- Frame of a hand sprayer; the web of the hand bears behind it.
- Datum: bottle axis, 0.2 mm above the cap; (x rearward, z up).
- Cap: 1.3 mm plate, 22.3 mm hole; turns, stays on.
- Collar: 19.4 mm plug to z 7; 8.8 mm stem, z 12.5 to 18.4. A 4 mm ball, centre z 16.3, lifts 1 mm.
- Cylinder: axis through P (-13, 23.5), rising 25 degrees rearward; end face 13.9 mm along. Level oval flange 12.8 x 17.6 mm, 2.2 deep, front centre (-10.8, 26.3). Its vent passes air down to the bottle.
- Spring: 5.5 mm, ends 18.5 mm from P.
- Barrel: level 5.5 mm plug, 4 long, from (-17.6, 39), with a 4 x 1 mm O-ring round its middle; side wings 1.8 thick, 13.1 wide, z 44, back to x -33.
- Trigger: 12.9 wide, 3.45 mm pegs at (-33.5, 34.5), 90 N.
- Liquid: 13 bar.
- No sloping mould slides.
- 1,000,000 a year.

Every socket is level or upright, so one slide from the front and one from below can core this polypropylene moulding, parted down the middle. The cylinder and barrel slope, but their sockets do not.

The side walls are 1.3 mm: thin enough to spread for the pegs, and at 45 N a peg the holes see about 10 MPa (45 / 3.45 / 1.3). A ridge 0.6 mm wide and 0.35 mm high melts against the cylinder's end face and closes the pressure room. Grooves between rails take the barrel's wings.

Below, a 0.55 mm ledge holds the cap and lets it turn. A hollow tower takes the collar and carries air down from the vent. In its riser a 2.6 mm post ends at z 19.3 and stops the ball after 1 mm; the 1.4 mm port lies to one side, where the ball cannot cover it. Behind, a tail 12 mm wide on a strut rests on the hand.

The model, in FreeCAD:

```python
"""Body."""

import FreeCAD as App
import Part
from FreeCAD import Vector
from math import cos, radians, sin, tan

DRAFT, CORE_DRAFT, FLANK = 1, 0.6, 30  # degrees
TAPER = tan(radians(CORE_DRAFT))
PLAY = 0.25  # running fits
LIP_Z = 150
CAP_H = 14.4
CAP_TOP, CAP_GAP = 1.3, 0.2
WASHER_T = 1.5
WASHER_SQUEEZE = 0.5
FLANGE_T = 2
WASHER_Z = LIP_Z - WASHER_SQUEEZE
CAP_Z = WASHER_Z + WASHER_T + FLANGE_T + CAP_TOP - CAP_H
HEAD_Z = CAP_Z + CAP_H + CAP_GAP
WALL, BODY_W, TAIL_W, STRUT_W, GUSSET_W = 1.3, 16, 12, 9, 3
TOWER_R, FOOT_R, FOOT_H, CROWN_R, RIM_R = 10.9, 13.3, 2.4, 3, 0.7
CAP_HOLE_R = TOWER_R + PLAY
TOWER = [(TOWER_R, FOOT_H), (10.7, 11), (9.2, 21), (6.5, 31)]
CROWN = [(-34.2, 52.2), (-14.5, 46.2), (0, 40.8), (28.5, 21)]
SKIRT = [(2, 14.3), (-10, 14.3)]
STRUT = [(26, 19.8), (12.3, 31), (0, 39)]
GUSSET = [(2.5, 38), (6, 28), (7.6, 27), (8.8, 29.4), (12.8, 31.4), (11, 33)]
TAIL_TOP = [(6, 11.4), (23.5, 20.8), (36.4, 21.2)]
TAIL_UNDER = [(36.4, 19.4), (23.5, 18.6), (6, 8.4)]
PIVOT, PIVOT_D = (-33.5, 34.5), 3.7
CEILING = [(-31, 49.7), (-14.5, 44.8), (-0.5, 39.6)]
PLUG_R, PLUG_H, COLLAR_Z = TOWER_R - WALL, 7, WASHER_Z + WASHER_T - HEAD_Z
LEDGE, LEDGE_H = 0.55, 1  # the cap snaps over this ledge of the body, which lies flush in the collar's flange and keeps the head from lifting
CLAMP_Z = COLLAR_Z + FLANGE_T
BODY_Z = CLAMP_Z - LEDGE_H
RISER_R = 4.3
RISER_Z = 12.5
STEM_TOP = 18.4
PORT_D = 1.4
PORT_X = 3.45
VENT_X = -7.4
BALL_D = 4
BALL_Z = 16.3
BALL_LIFT = 1
POST_R = 1.3
SOCKET_X = -10.8
SOCKET_Z = 26.3
SOCKET_W = 12.6
SOCKET_H = 17.4
SOCKET_END = 2
OUTLET_X, OUTLET_Z, OUTLET_R, OUTLET_L, PASSAGE_Z = -17.6, 39, 2.8, 4, 37
WING_Z, WING_T, WING_END, RAIL_Y = 44, 1.6, -33, 5
PUMP_AT, PUMP_SLOPE = (-13, 23.5), 25
MOUTH = -6
SPRING_L = 18.5
SPRING_D = 5.5
BORE_END = 12.8
FLOOR_T = -6.5
WELD_AT, RIDGE_W, RIDGE_H = 13.9, 0.6, 0.35  # a horn in the bore welds the cylinder's end wall on a ridge of the body
SPRING_ROOM = SPRING_D / 2 + PLAY
BARREL_AT, BARREL_SLOPE = (-38, 45), 15
PLATE_FOOT = -10
PLATE_T = 1.8
PANEL, PANEL_DEPTH = [(-5, 2.4), (-40, 2), (-38, 3.6), (-23, 5.1), (-5, 5.6)], 0.6


def on_pump(s, t):
    c, d = cos(radians(PUMP_SLOPE)), sin(radians(PUMP_SLOPE))
    return PUMP_AT[0] + s * c - t * d, PUMP_AT[1] + s * d + t * c


def on_barrel(a, b):
    c, d = cos(radians(BARREL_SLOPE)), sin(radians(BARREL_SLOPE))
    return BARREL_AT[0] - a * c + b * d, BARREL_AT[1] + a * d + b * c


def upright(points):
    """Points (x, z) of the side view as vectors."""
    return [Vector(x, 0, z) for x, z in points]


def arc_through(points):
    """An arc of the side view through three points."""
    return Part.Arc(*upright(points)).toShape()


def lines(points):
    """The straight edges of the side view from point to point."""
    return Part.makePolygon(upright(points)).Edges


def polygon(points):
    """A closed outline of the side view through its corners."""
    return Part.makePolygon(upright(points + points[:1]))


def rounded(outline, radius, corners):
    """The side outline with these corners rounded."""
    prism = Part.Face(outline).extrude(Vector(0, 10, 0))
    edges = [
        e for e in prism.Edges
        if any((e.CenterOfMass - Vector(x, 5, z)).Length < 0.01 for x, z in corners)
    ]
    prism = prism.makeFillet(radius, edges)
    return min(prism.Faces, key=lambda f: f.CenterOfMass.y).OuterWire


def turned(*profile):
    """A solid of revolution about z through points (r, z)."""
    return Part.Face(polygon(list(profile))).revolve(Vector(0, 0, 0), Vector(0, 0, 1), 360)


def slab(outline, width=BODY_W, taper=0):
    """A side outline (a wire, or its corners), thickened to both sides of the parting."""
    if isinstance(outline, list):
        outline = polygon(outline)
    if taper:
        # join type 2 keeps the corners sharp
        side = outline.makeOffset2D(-width / 2 * tan(radians(taper)), 2).Wires[0]
        left, right = [
            Part.makeLoft([outline, side.translated(Vector(0, y, 0))], True)
            for y in (-width / 2, width / 2)
        ]
        return left.fuse(right)
    return Part.Face(outline).extrude(Vector(0, width, 0)).translated(Vector(0, -width / 2, 0))


def side_edges(part):
    """The edges around the two flat sides of a slab."""
    reach = max(f.CenterOfMass.y for f in part.Faces)
    return [e for f in part.Faces if abs(abs(f.CenterOfMass.y) - reach) < 1e-4 for e in f.Edges]


def wedge(start, end, width):
    """An upright blade along x, width thick at start and thinning by a core's draft toward end."""
    thin = width / 2 - abs(end - start) * TAPER
    corners = [(start, -width / 2), (end, -thin), (end, thin), (start, width / 2), (start, -width / 2)]
    outline = Part.makePolygon([Vector(x, y, -100) for x, y in corners])
    return Part.Face(outline).extrude(Vector(0, 0, 200))


def slot(centre, along, length, width):
    """An oval wire, its length along that unit vector and its width along y."""
    reach, side = along * ((length - width) / 2), Vector(0, width / 2, 0)
    tip = along * (length / 2)
    a, b = centre + reach + side, centre + reach - side
    c, d = centre - reach - side, centre - reach + side
    return Part.Wire([
        Part.Arc(a, centre + tip, b).toShape(),
        Part.LineSegment(b, c).toShape(),
        Part.Arc(c, centre - tip, d).toShape(),
        Part.LineSegment(d, a).toShape(),
    ])


def peg(x, z, length, width, height=None, taper=CORE_DRAFT):
    """A round or oval peg that runs level from (x, z) toward the rear."""
    thin = 2 * length * tan(radians(taper))
    if height:
        up = Vector(0, 0, 1)
        return Part.makeLoft([
            slot(Vector(x, 0, z), up, height, width),
            slot(Vector(x + length, 0, z), up, height - thin, width - thin),
        ], True)
    return Part.makeCone(width / 2, (width - thin) / 2, length, Vector(x, 0, z), Vector(1, 0, 0))


def tower_form(inset):
    """The bullet-shaped tower, inset from its outer face."""
    points = [(r - inset, z) for r, z in TOWER]
    profile = Part.Wire(
        lines([(0, FOOT_H), points[0], points[1]])
        + [arc_through(points[1:])]
        + lines([points[-1], (0, points[-1][1]), (0, FOOT_H)])
    )
    return Part.Face(profile).revolve(Vector(0, 0, 0), Vector(0, 0, 1), 360)


def tail_form():
    """The rest for the web of the hand."""
    outline = Part.Wire(
        [arc_through(TAIL_TOP)]
        + lines([TAIL_TOP[-1], TAIL_UNDER[0]])
        + [arc_through(TAIL_UNDER)]
        + lines([TAIL_UNDER[-1], TAIL_TOP[0]])
    )
    outline = rounded(outline, 0.8, [TAIL_TOP[-1], TAIL_UNDER[0]])
    length, width = 2 * TAIL_TOP[-1][0] + 0.4, TAIL_W + 0.4
    plan = Part.makeBox(length, width, PIVOT[1], Vector(-length / 2, -width / 2, 0))
    plan = plan.makeFillet(4, [e for e in plan.Edges if abs(e.CenterOfMass.z - PIVOT[1] / 2) < 1e-6])
    tail = slab(outline, TAIL_W, DRAFT)
    return tail.makeFillet(0.5, side_edges(tail)).common(plan)


def body_blank():
    """The body's outside, before it is cored."""
    front = arc_through(CROWN[:3])
    # the rear arc leaves the front one tangentially
    start, end = upright(CROWN[2:])
    chord = end - start
    lean = front.tangentAt(front.LastParameter) + chord / chord.Length
    rear = Part.Arc(start, start + lean * (chord.Length / lean.Length**2), end).toShape()
    first, last = rear.ParameterRange
    bend = rear.valueAt(first + 0.07 * (last - first))
    heel = on_barrel(-PLATE_T, PLATE_FOOT - 1.2)
    housing = Part.Wire(
        [front]
        + lines([CROWN[2], (bend.x, bend.z), on_pump(SPRING_L + 2, -4.5), *SKIRT, heel, CROWN[0]])
    )
    housing = rounded(housing, 2.5, [heel])
    strut = Part.Wire(
        [rear]
        + lines([CROWN[3], STRUT[0]])
        + [arc_through(STRUT)]
        + lines([STRUT[-1], CROWN[2]])
    )
    corners = [on_barrel(*p) for p in PANEL]
    panel = rounded(polygon(corners), 0.5, corners)
    panels = slab(panel).cut(slab(panel, BODY_W - 2 * PANEL_DEPTH))
    ledge = [(CAP_HOLE_R, BODY_Z), (CAP_HOLE_R + LEDGE, CLAMP_Z - 0.2), (CAP_HOLE_R + LEDGE, CLAMP_Z), (TOWER_R, CLAMP_Z)]
    foot = turned((0, BODY_Z), *ledge, (TOWER_R, 0), (FOOT_R, 0.1), (FOOT_R, FOOT_H - 0.2), (0, FOOT_H + 1.5))
    shoulder = [e for e in foot.Edges if all(abs(v.Z - (FOOT_H - 0.2)) < 1e-6 for v in e.Vertexes)]
    foot = foot.makeFillet(1.3, shoulder)
    pivot = Part.makeCylinder(PIVOT_D / 2, 2 * BODY_W, Vector(PIVOT[0], -BODY_W, PIVOT[1]), Vector(0, 1, 0))

    def on_crown(edge):
        c = edge.CenterOfMass
        return (c.x > PIVOT[0] and c.z > PIVOT[1]) or c.x > 0

    def on_rim(edge):
        c = edge.CenterOfMass
        return c.x < -15 and c.z < PIVOT[1]

    blank = slab(housing, taper=DRAFT)
    blank = blank.makeFillet(CROWN_R, [e for e in side_edges(blank) if on_crown(e)])
    blank = blank.makeFillet(RIM_R, [e for e in side_edges(blank) if on_rim(e)])
    return (
        blank.cut(panels)
        .fuse(slab(strut, STRUT_W, DRAFT))
        .fuse(slab(GUSSET, GUSSET_W, DRAFT))
        .fuse(tail_form())
        .fuse(tower_form(0))
        .fuse(foot)
        .cut(pivot)
    )


def socket(grow, length, taper=CORE_DRAFT):  # the cylinder's oval seat in the body
    return peg(SOCKET_X, SOCKET_Z, length, SOCKET_W + 2 * grow, SOCKET_H + 2 * grow, taper)


def front_room():
    """All that is cored from the front: the room between the side walls, the seats of barrel, cylinder and spring, and the outlet passage."""
    out, back, rail, half = -60, CEILING[-1][0], WING_Z - 2, WING_T / 2
    top, bottom, step, boss = SOCKET_Z + SOCKET_H / 2, SOCKET_Z - SOCKET_H / 2, VENT_X + 0.9, 2 * OUTLET_R + 1.8
    low, high = on_pump(WELD_AT, -SPRING_ROOM)[1], on_pump(SPRING_L, SPRING_ROOM - 0.1)[1]
    arc = arc_through(CEILING)
    beyond = arc.valueAt(arc.LastParameter) + arc.tangentAt(arc.LastParameter) * 5
    vault = Part.Wire(
        [arc]
        + lines([
            CEILING[-1],
            (beyond.x, beyond.z),
            (5, 0),
            (out - 5, 0),
            (out - 5, CEILING[0][1] + 0.6),
            CEILING[0],
        ])
    )

    # melts in the weld that closes the pump chamber
    length = (high - low) / cos(radians(PUMP_SLOPE)) + 0.4
    width = 2 * (SPRING_ROOM + 0.3)
    thin = 2 * RIDGE_H * tan(radians(FLANK))
    c, s = cos(radians(PUMP_SLOPE)), sin(radians(PUMP_SLOPE))
    along = Vector(-s, 0, c)
    weld = upright([on_pump(WELD_AT, length / 2 - SPRING_ROOM - 0.2)])[0]
    crest = weld - Vector(c, 0, s) * RIDGE_H
    ridge = Part.makeLoft([
        slot(weld, along, length + 2 * RIDGE_W, width + 2 * RIDGE_W),
        slot(crest, along, length + 2 * RIDGE_W - thin, width + 2 * RIDGE_W - thin),
    ], True)
    ridge = ridge.cut(Part.makeLoft([
        slot(weld, along, length, width),
        slot(crest, along, length + thin, width + thin),
    ], True))

    pocket = [(out, rail + 0.4), (back, rail - 0.4), (back, top - 1), (SOCKET_X, top - 1.2), (SOCKET_X, bottom - 0.2), on_pump(MOUTH - 1, FLOOR_T), (out, 13)]
    groove = [(out, WING_Z - half - 0.3), (WING_END + 0.5, WING_Z - half), (WING_END + 0.5, WING_Z + half), (out, WING_Z + half + 0.3)]
    between_rails = [(out, rail - 2), (-4, rail - 2), (-4, 55), (out, 55)]
    seat = [(SOCKET_X - 1, 10), (step, 10), (step, bottom + 1.7), on_pump(WELD_AT, FLOOR_T), on_pump(WELD_AT, 10), (SOCKET_X - 1, 40)]
    spring = [on_pump(s, t) for s, t in ((BORE_END, -10), (SPRING_L, -10), (SPRING_L, 10), (BORE_END, 10))]
    passage = [(OUTLET_X, OUTLET_Z - OUTLET_R + 0.1), (PORT_X, PASSAGE_Z - 0.5), (PORT_X, PASSAGE_Z + 0.7), (OUTLET_X, OUTLET_Z + 2)]
    sides = wedge(out, 5, BODY_W - 2 * WALL + 0.5)
    return (
        slab(pocket).common(sides)
        .fuse(slab(groove).common(sides))
        .fuse(slab(between_rails).common(wedge(out, 5, 2 * RAIL_Y + 0.5)))
        .common(slab(vault, taper=10))
        .cut(socket(WALL - 0.1, 15, -CORE_DRAFT))
        .cut(peg(OUTLET_X, OUTLET_Z, 20, boss, taper=-CORE_DRAFT))  # the outlet's boss
        .cut(peg(OUTLET_X, OUTLET_Z + 8, 20, 2, 16, -CORE_DRAFT))  # its rib to the roof
        .fuse(peg(OUTLET_X, OUTLET_Z, OUTLET_L + 0.6, 2 * OUTLET_R))
        .fuse(peg(OUTLET_X, OUTLET_Z, 0.5, 2 * OUTLET_R + 0.5, taper=FLANK))  # leads the O-ring in
        .fuse(slab(passage).common(wedge(OUTLET_X, 5, PORT_D + 0.6)))
        .fuse(socket(0, SOCKET_END - SOCKET_X).common(slab(seat)))
        .fuse(peg(-5, (low + high) / 2, 11, 2 * SPRING_ROOM + 0.2, high - low + 0.15).common(slab(spring)))
        .cut(ridge)
    )


def riser_room():
    """All that is cored from below: the hollow of the tower, the riser, and the inlet, outlet and vent ports."""
    roof, under, post = FLOOR_T - WALL, SOCKET_Z - SOCKET_H / 2 - WALL, BALL_Z + BALL_D / 2 + BALL_LIFT
    limit = [(-15, BODY_Z), (15, BODY_Z), on_pump(28, roof), on_pump(5, roof), (VENT_X + 2, under), (-15, under)]
    riser = [(RISER_R, RISER_Z), (RISER_R + WALL, RISER_Z), (RISER_R + WALL + 0.3, RISER_Z + 20), (RISER_R - 20 * TAPER, RISER_Z + 20)]
    room = (
        tower_form(WALL + 0.1)
        .fuse(turned((0, BODY_Z), (PLUG_R, BODY_Z), (PLUG_R - (PLUG_H - BODY_Z) * TAPER, PLUG_H), (PLUG_R - 0.5, PLUG_H + 1), (0, PLUG_H + 1)))
        .cut(turned(*riser))
        .cut(turned((0, post), (POST_R, post), (POST_R + 0.2, post + 5), (0, post + 5)))  # the ball's stop
        .common(slab(limit, 2 * FOOT_R))
    )
    for x, start, top in ((PORT_X, STEM_TOP, PASSAGE_Z + 0.3), (VENT_X, under - 1, under + 2)):
        room = room.fuse(Part.makeCylinder(PORT_D / 2, top - start, Vector(x, 0, start)))
    return room


result = body_blank().cut(front_room()).cut(riser_room()).removeSplitter()
Part.show(result)
```
